Under a floor robot a UV-C tube shines down at the floor. Fingers must be kept off it while as much light as possible gets through. Datum: lamp centre on the floor, x along the lamp.

The part seats at z = 10.8 on eight 5 mm posts with holes for 2.2 mm screws, at (±85.5, ±15) and (±29, ±25.5). It also clamps the flange of a soft light seal all round. The seal's wall leaves a room 182.6 long, 48.6 wide at the ends and 61.6 wide in the middle (x = ±58, tapering to ±72). The lamp opening above is 158 × 42, and the tube's underside is at z = 18. Nothing but screw heads may hang below z = 9.

A 5.6 mm test finger, pushed with 20 N, must not pass. Light a strip at least 110 mm wide. It sees 254 nm light and disinfectant. We build 20 a year.

Long slots across the lamp let through more light than round holes would, and the test finger sets their width. I take 5.2 mm slots at 7 mm pitch, which leaves 74% of the strip open. Eighteen of them light 124 mm.

The bars between are 1.8 mm wide and 38 mm long, so plastic would be weak and would age in the UV-C. In 1.5 mm stainless 304, the full 20 N on one bar gives 20 × 38 / 8 = 95 N·mm on 0.675 mm³, or 141 MPa. Pushed apart by the finger's round tip, two bars open the slot by about 0.1 mm.

The sheet is laser-cut flat, with no bends and no tool to pay for. Its outline is 182 mm long, 48 mm wide at the ends and 61 mm in the middle, 0.3 mm inside the seal. Eight 2.5 mm holes match the posts. They lie at most 58 mm apart along the sides, which keeps the seal pressed. The underside is at z = 9.3.

CAD program (CadQuery, mm):

```python
"""Lamp guard. Its underside is z = 0 here, which is 9.3 mm above the floor."""

import cadquery as cq

SMALL, LARGE = 2.2, 2.9  # thread-forming screws
CLEAR = {SMALL: 2.5, LARGE: 3.3}
GUARD_L, GUARD_W, GUARD_T, GUARD_R = 182, 48, 1.5, 3
GUARD_MID_W, GUARD_TAPER = 61, (58, 72)  # it is wider in the middle, out to x = 58 on each side, and tapers to its end width at 72
GUARD_SCREWS = [(i * x, j * y) for x, y in ((85.5, 15), (29, 25.5)) for i in (1, -1) for j in (1, -1)]  # 58 apart at most
SLOTS, SLOT_W, SLOT_PITCH, SLOT_L, SLOT_R = 18, 5.2, 7, 38, 1  # the 124 mm that it lights; too narrow for a child's finger of 5.6


def guard_corners():
    """A quarter of the guard's outline, from its corner to its long side."""
    x0, x1 = GUARD_TAPER
    return [(GUARD_L / 2, GUARD_W / 2), (x1, GUARD_W / 2), (x0, GUARD_MID_W / 2)]


def guard_plan():
    quarter = guard_corners()
    half = quarter + [(-x, y) for x, y in reversed(quarter)]
    return half + [(-x, -y) for x, y in half]


guard_slots = (
    cq.Workplane("XY")
    .rarray(SLOT_PITCH, 1, SLOTS, 1)
    .rect(SLOT_W, SLOT_L)
    .extrude(GUARD_T)
    .edges("|Z")
    .fillet(SLOT_R)
)

guard = (
    cq.Workplane("XY")
    .polyline(guard_plan())
    .close()
    .extrude(GUARD_T)
    .edges("|Z and (<X or >X)")
    .fillet(GUARD_R)
    .cut(guard_slots)
    .faces(">Z")
    .workplane(origin=(0, 0, GUARD_T))
    .pushPoints(GUARD_SCREWS)
    .hole(CLEAR[SMALL])
)

result = guard
```
